The pull handle of a 24 kg slide-in module is a loop of 8 mm round wire. Its two upper ends point at each other along one line and stop 24 mm apart; the wire runs straight to 38 mm either side of the middle, then bends down. This part holds those ends to the module's flat front panel and lets the loop swing.

Datum: the middle between the ends, on the panel's face. The panel has four holes for 3.2 mm rivets on a 58 × 34 mm pattern, the long side along the wire. The wire may lie on the panel.

A technician pulls with up to 250 N straight out. The loop's grip is 19 mm thick, with its middle 64 mm from the hinge line, and the fingers need at least 40 mm clear between grip and keeper. The open wire ends must be out of reach. 20,000 a year.

A single channel across both wire ends does the whole job: it is the hinge, it keeps both ends in line and it hides the gap. It is 78 mm long, so it covers the wire's straight parts and ends where the bends begin.

The channel is 8.6 mm wide and high inside, which leaves the 8 mm wire 0.3 mm of play all round. Outside it stands only 10.6 mm off the panel, so the fingers keep their room.

Material is 2 mm galvanised steel. Of the 250 N, each of the four rivets takes 63 N, plus some prying by the feet. The feet run out to 46 mm overall, which puts the 3.4 mm rivet holes well clear of the bends, so folding does not pull them oval.

The section is two offsets with one 2 mm inside radius, which a small progressive die folds while the strip carries the part by one foot. The foot corners are rounded by 3 mm, and tumbling removes the burrs, since hands pass here.

CAD program (CadQuery, mm):

```python
"""Handle keeper."""

import cadquery as cq

PLATE = 2
RIVET_HOLE = 3.4
BAIL_D = 8
BAIL_PLAY = 0.3
KEEPER = (78, 46)
KEEPER_RIVETS = (58, 34)

half, x, y = PLATE / 2, KEEPER[0] / 2, KEEPER[1] / 2
side, crown = BAIL_D / 2 + BAIL_PLAY + half, BAIL_D + 2 * BAIL_PLAY + half
inner, outer = side - half, side + half

keeper = (
    cq.Workplane("YZ")
    .polyline([
        (-y, 0), (-inner, 0), (-inner, crown - half), (inner, crown - half), (inner, 0), (y, 0),
        (y, PLATE), (outer, PLATE), (outer, crown + half), (-outer, crown + half), (-outer, PLATE), (-y, PLATE),
    ])
    .close()
    .extrude(x, both=True)
)

# Bends: inside radius PLATE, outside radius 2 * PLATE
for bend_y, bend_z, radius in [
    (inner, 0, 2 * PLATE),
    (outer, PLATE, PLATE),
    (inner, crown - half, PLATE),
    (outer, crown + half, 2 * PLATE),
]:
    for sign in (-1, 1):
        keeper = keeper.edges(cq.selectors.NearestToPointSelector((0, sign * bend_y, bend_z))).fillet(radius)

result = (
    keeper
    .edges("|Z and (<Y or >Y)").fillet(3)
    .copyWorkplane(cq.Workplane("XY", origin=(0, 0, PLATE)))
    .rarray(*KEEPER_RIVETS, 2, 2)
    .hole(RIVET_HOLE)
)
```
